A gimbal camera's four optical modules must keep pointing the same way. They need one common mount, fitted and wired as a unit before it enters the housing.

Looking along the camera's length, y is across and z up from the pitch axis. The modules stand on your front face. Three have M2 threads 9 mm either side of their centres in y: zoom (18, -11), thermal (-22, -11), rangefinder (-21, 21). The wide camera, at (6, 22), is bonded. Each has its lead at its centre, leaving rearward. Together they weigh 225 g and reach 78 mm forward; landings triple the weight.

The housing offers four pads with M2 threads at (±20, ±33), behind you. Inside it is 83 × 73.5 mm, with the corners cut off by 14 mm. A wire loom passes your plane at (34, 4) and needs 5 mm all round. We build 20,000 cameras a year.

One flat face is the simplest way to keep four modules parallel, so this is a plain plate. At 20,000 a year I stamp it from 5052-H32 sheet in a compound die, which cuts outline and holes in one stroke and so holds their positions to each other. Tumbling takes the burrs off.

The load is small. In a landing 225 g becomes 6.6 N, acting perhaps 35 mm ahead of the plate, or 0.23 N·m. Across screws 66 mm apart that is 3.5 N, so 1.5 mm of sheet is enough.

The outline fills the housing's height, to reach the pads at z = ±33, and follows its cut corners. On the right it steps in to y = 14 between z = 4 and 24, which leaves 8 mm round the loom.

Four 9 mm holes let the leads straight out behind their modules. The ten screw holes are 2.4 mm: four to the housing, six to the modules. Their 0.4 mm of play lets each module be shifted a little and turned about 1° either way on its own axis, to level its picture before tightening. It can't tilt a module: where they point rests on the flat face alone.

The part in OpenSCAD (millimetres):

```openscad
// Optical chassis. Here x is the camera's y, and y its z; z runs rearward from the face that the modules stand on.

$fn = 96;

ZOOM = [18, -11];
THERMAL = [-22, -11];
WIDE = [6, 22];
RECEIVER = [-21, 21];
CHASSIS_T = 1.5;
CHASSIS_SCREWS = [for (y = [-20, 20], z = [-33, 33]) [y, z]];
MODULE_FEET = [[-9, 0], [9, 0]];
MODULE_SCREWS = [for (module_at = [ZOOM, THERMAL, RECEIVER], foot = MODULE_FEET) module_at + foot];

CHASSIS = [
    [-25, -36.5], [25, -36.5], [32, -24], [32, -4], [14, 4], [14, 24],
    [25, 29], [25, 36.5], [-25, 36.5], [-37, 24], [-37, -24]
];
CHASSIS_WINDOWS = [ZOOM, THERMAL, RECEIVER, WIDE];
CHASSIS_WINDOW_D = 9;
CHASSIS_HOLE_D = 2.4;
CHASSIS_R = 2;

eps = 0.01;

// The face inside the points, its inner and outer corners rounded to r.
module outline(points, r) {
    offset(r = -r) offset(r = 2 * r) offset(delta = -r) polygon(points);
}

// Straight extrusion.
module slab(points, z0, z1, r) {
    translate([0, 0, z0]) linear_extrude(z1 - z0) outline(points, r);
}

module holes(d, z0, z1, spots) {
    for (spot = spots)
        translate([spot.x, spot.y, z0 - eps]) cylinder(d = d, h = z1 - z0 + 2 * eps);
}

module optical_chassis() {
    difference() {
        slab(CHASSIS, 0, CHASSIS_T, CHASSIS_R);
        holes(CHASSIS_HOLE_D, 0, CHASSIS_T, concat(CHASSIS_SCREWS, MODULE_SCREWS));
        holes(CHASSIS_WINDOW_D, 0, CHASSIS_T, CHASSIS_WINDOWS);
    }
}

optical_chassis();
```
